A camera must look along a robot's scrubbing tool, past a tool body 64 mm in diameter that starts to widen 58 mm from the arm's flange. The bracket sits on the front of a 72 mm round adapter, 8 mm from that flange, round a 38 mm neck, and shares two M6 screws at 17.7 mm to each side and 17.7 mm off the tool's axis; the camera is 29 × 29 × 42 mm, has two M3 threads 22 mm apart in one long side, and with its lens ends 88 mm from the flange when its middle is at 50 mm. Spray and disinfectant reach it, the lens may be knocked with 100 N, and 100 are needed each year.

One bend in a sheet does this: a foot under the two screws and an upright for the camera. I use 3 mm 5052-H32, which bends without cracking and is anodised against disinfectant.

The foot has a 39 mm round notch that clears the neck, and stops short of the other two screws, so those can be tightened on their own. At 50 mm wide, it leaves 4 mm of metal outside each M6 hole.

The upright's outer face stands 47 mm from the tool's axis. The camera hangs on the outside of it, so its near side clears the tool body by 15 mm and its view passes alongside. The M3 screws go in from the inside, before the scrubbing head is fitted.

A 100 N knock at the lens acts 77 mm above the foot: 7.7 N·m on 75 mm³ gives about 103 N/mm² at the bend. That is roughly half of what the sheet takes before it stays bent.

The model, in CadQuery:

```python
"""Camera bracket."""

import cadquery as cq

ISO_PCD = 50
ADAPTER_T = 8
NECK_D = 38
BRACKET_X = -47
BRACKET_W = 50
BRACKET_T = 3
CAMERA_Z = 50

CAMERA_SCREWS = [(0, k * 11) for k in (-1, 1)]

bracket = (
    cq.Workplane("XZ")
    .moveTo(-9, ADAPTER_T)
    .lineTo(BRACKET_X + 2 * BRACKET_T, ADAPTER_T)
    .tangentArcPoint((BRACKET_X, ADAPTER_T + 2 * BRACKET_T), relative=False)
    .lineTo(BRACKET_X, CAMERA_Z + 24)
    .lineTo(BRACKET_X + BRACKET_T, CAMERA_Z + 24)
    .lineTo(BRACKET_X + BRACKET_T, ADAPTER_T + 2 * BRACKET_T)
    .tangentArcPoint((BRACKET_X + 2 * BRACKET_T, ADAPTER_T + BRACKET_T), relative=False)
    .lineTo(-9, ADAPTER_T + BRACKET_T)
    .close()
    .extrude(BRACKET_W / 2, both=True)
)

bracket = (
    bracket.copyWorkplane(cq.Workplane("XY", origin=(0, 0, ADAPTER_T)))
    .circle((NECK_D + 1) / 2)
    .cutBlind(BRACKET_T)
    .polarArray(ISO_PCD / 2, 135, 90, 2)
    .circle(6.6 / 2)
    .cutBlind(BRACKET_T)
    .copyWorkplane(cq.Workplane("YZ", origin=(BRACKET_X, 0, CAMERA_Z)))
    .pushPoints(CAMERA_SCREWS)
    .circle(3.4 / 2)
    .cutBlind(BRACKET_T)
)

result = bracket
```
